Flux condenses in the oven's extraction duct and drips back towards the flue. Please design a cover for the flue's open end that lets fume out and leads drips into the gutter around it. It has to come off by hand, without tools, for brushing the flue.

Heights are from the gutter's floor. The flue is 50 mm outside and 48 inside, and its rim is at 17 mm. Round it stands a collar, 63.5 mm outside and 12 high, which is the gutter's inner wall. The gutter's outer wall is the duct's stack, with a bore of 121.6 mm; fingers must reach in beside the cover.

Further down, the flue is throttled by a hole of 25 mm, and your part should not throttle it more.

The fume may be at 300 °C. The hood that carries all this leans back 45° when opened, and the cover must stay on. Two per oven, 800 a year.

The cap is a shallow square tray, turned upside down and laid loose on the flue's rim. It is laser-cut from 0.8 mm stainless 304, which stands hot flux bare, and its four skirts are folded down. It is tumbled, since it is handled.

It measures 67 mm outside and 65.4 inside, so it drops over the 63.5 mm collar with 0.95 mm on each side. The skirts are 12 deep and end 5.8 above the floor. They overlap the collar by 6.2 mm, so drips off the edge land in the gutter, and the cap can't slide away when the hood leans.

Fume leaves through two rings of slots, 5.5 wide, crossed by 4 mm webs. They open about 810 mm², against 491 for the 25 mm throttle. The outer ring ends at a radius of 21, inside the flue's 24, so drips on the sheet beyond it can run outward. A few will still fall through the slots.

Beside the cap, 27 mm is left for fingers.

The model, in build123d:

```python
"""Flue cap. Lies on the flue with its skirts over the collar, and sheds the duct's drips into the gutter; it lifts off for sweeping.
Drawn upside down: z = 0 is its top face, which lies 17.8 above the gutter's floor, and the skirts point to +z."""

from build123d import *

THIN = 0.8  # the cap's sheet
PLATE = 5
FLUE_D = 50
FLUE_CAP, FLUE_CAP_SKIRT = 67, 12


def inset(points, t):
    """The line that runs t to the left of the given one."""
    line = [Vector(p) for p in points]
    lefts = [(b - a).normalized().rotate(Axis.Z, 90) for a, b in zip(line, line[1:])]
    return [p + (m + n) * (t / (1 + m.dot(n))) for p, m, n in zip(line, [lefts[0], *lefts], [*lefts, lefts[-1]])]


def fold(plane, points, t, length):
    """Folded sheet, centred on the plane. The points run along one face with the metal to their left; bends have an inside radius of t."""
    line, other = [Vector(p) for p in points], inset(points, t)
    with BuildSketch() as profile:
        Polygon(*line, *reversed(other), align=None)
        for k in range(1, len(line) - 1):
            turns_left = (line[k] - line[k - 1]).cross(line[k + 1] - line[k]).Z > 0
            outside, inside = (line[k], other[k]) if turns_left else (other[k], line[k])
            fillet(profile.vertices().sort_by_distance(inside)[0], t)
            fillet(profile.vertices().sort_by_distance(outside)[0], 2 * t)
    extrude(plane.offset(-length / 2) * profile.sketch, length, dir=plane.z_dir)


def pan(size, lip, t):
    """A floor on z = 0 with its four edges folded up; the corners are relieved."""
    for plane, across, along in ((Plane.XZ, *size), (Plane.YZ, *size[::-1])):
        fold(plane, [(-across / 2, lip), (-across / 2, 0), (across / 2, 0), (across / 2, lip)], t, along - 6 * t)


def ring_slots(plane, centres, d, hub_d):
    """Too narrow for a finger."""
    with BuildSketch(plane) as rings:
        with Locations(*centres):
            for radius in range(d // 2 - 4, hub_d // 2, -8):
                Circle(radius)
                Circle(radius - 5.5, mode=Mode.SUBTRACT)
            Rectangle(d, 4, rotation=45, mode=Mode.SUBTRACT)
            Rectangle(d, 4, rotation=-45, mode=Mode.SUBTRACT)
    extrude(rings.sketch, PLATE, both=True, mode=Mode.SUBTRACT)


with BuildPart() as cap:
    pan((FLUE_CAP, FLUE_CAP), FLUE_CAP_SKIRT, THIN)
    ring_slots(Plane.XY, [(0, 0)], FLUE_D, 12)

result = cap.part
```
